One of two equal plates that form the driven link of a gripper finger.

- Datum: the root axis; the other pivots lie on one straight line from it.
- Root: hub spigot of 6.03 mm, which must turn with the plate.
- At 23.4 mm, the pull rod's pin; at 55 mm, the elbow pin. Both have 4.48 mm spigots, 4.2 mm long, and are clamped by screws with heads 8 mm across and 0.8 mm high.
- At the elbow a 9.5 mm bush flange runs against the inner face.
- The inner faces of the two plates are 9.2 mm apart, in a slot 20 mm wide. The slot's floor lies 5.4 mm below the root axis.
- A parallel link in the same plane comes within 12.3 mm, centre line to centre line, and is 10.4 mm wide.
- Load per plate, when one finger takes all the thrust: 25 N across and 93 N along at the elbow, 136 N from the rod, 192 N at the root.
- 2,000 a year.

Pivot distances decide whether the jaw stays parallel, so all three bores are reamed in one set-up. The plate is milled from 7075 flat bar and anodised.

Thickness has two limits. It must exceed the 4.2 mm spigots, or the screws would clamp the pin and leave the plate loose. With the heads it must stay inside the slot, which allows 4.6 mm. At 4.5 mm both hold, with 0.1 mm left at the wall.

A width of 10.4 mm leaves 1.9 mm to the neighbouring link at its closest. The slot's floor is the tighter limit: the round root end, of 5.2 mm radius, turns 0.2 mm above it. The width also leaves 2.2 mm of metal round the 6 mm root bore, where the hub is pressed in.

Bending peaks at the middle pin: 25 × 31.6 = 790 N mm, about 11 N/mm², and under 20 with the push along the plate. The alloy's strength is there for knocks.

Shallow recesses lie between the pins on both faces. They start 5.4 mm from each axis, so screw heads and bush flange keep a full seat.

CAD program (build123d, mm):

```python
"""Outer link."""

import functools
import math
from build123d import *

LEAD_IN = 0.3  # chamfer at both ends of each bore
EDGE_BREAK = 0.2  # chamfer round the links
LINK_L, ROD_PIN_AT = 55, 23.4
LINK_W = 10.4
LINK_T = 4.5
RECESS_W, RECESS_R, RECESS_DEPTH, RECESS_OFF = 6.4, 2.5, 0.4, 5.4
PIN_END_D = 4.5
HUB_END_D = 6


def turned(points):
    """A half section (r, z) to revolve about Z."""
    with BuildSketch(Plane.XZ) as section:
        with BuildLine():
            Polyline(*points, close=True)
        make_face()
    return section.sketch


@functools.cache
def bore(d, depth, through=False, lead=LEAD_IN):
    """What a hole takes away below z = 0, with a lead-in at each open end."""
    r = d / 2
    end = [(r, lead - depth), (r + lead, -depth)] if through else [(r, -depth)]
    with BuildPart() as tool:
        revolve(turned([(0, 0), (r + lead, 0), (r, -lead), *end, (0, -depth)]), Axis.Z)
    return tool.part


def link_outline():
    with BuildSketch() as outline:
        with Locations((0, LINK_L / 2)):
            SlotCenterToCenter(LINK_L, LINK_W, rotation=90)
    return outline.sketch


def recess_outline(a, b):
    """The shallow recess between two pins."""
    a, b = Vector(a), Vector(b)
    with BuildSketch() as outline:
        with Locations((a + b) / 2):
            RectangleRounded((b - a).length - 2 * RECESS_OFF, RECESS_W, RECESS_R, rotation=math.degrees(math.atan2(b.Y - a.Y, b.X - a.X)))
    return outline.sketch


OUTER_PINS = (0, ROD_PIN_AT, LINK_L)
pins = OUTER_PINS

with BuildPart() as plate:
    extrude(Plane.XZ * link_outline(), LINK_T / 2, both=True)
    chamfer(plate.edges().filter_by(Plane.XZ), EDGE_BREAK)
    for a, b in zip(pins, pins[1:]):
        for side in (1, -1):
            extrude(Plane.XZ.offset(side * LINK_T / 2) * recess_outline((0, a), (0, b)), -side * RECESS_DEPTH, mode=Mode.SUBTRACT)
    for z in pins:
        with Locations(Plane.XZ.offset(LINK_T / 2)), Locations((0, z)):
            add(bore(PIN_END_D if z else HUB_END_D, LINK_T, True), mode=Mode.SUBTRACT)

result = plate.part
```
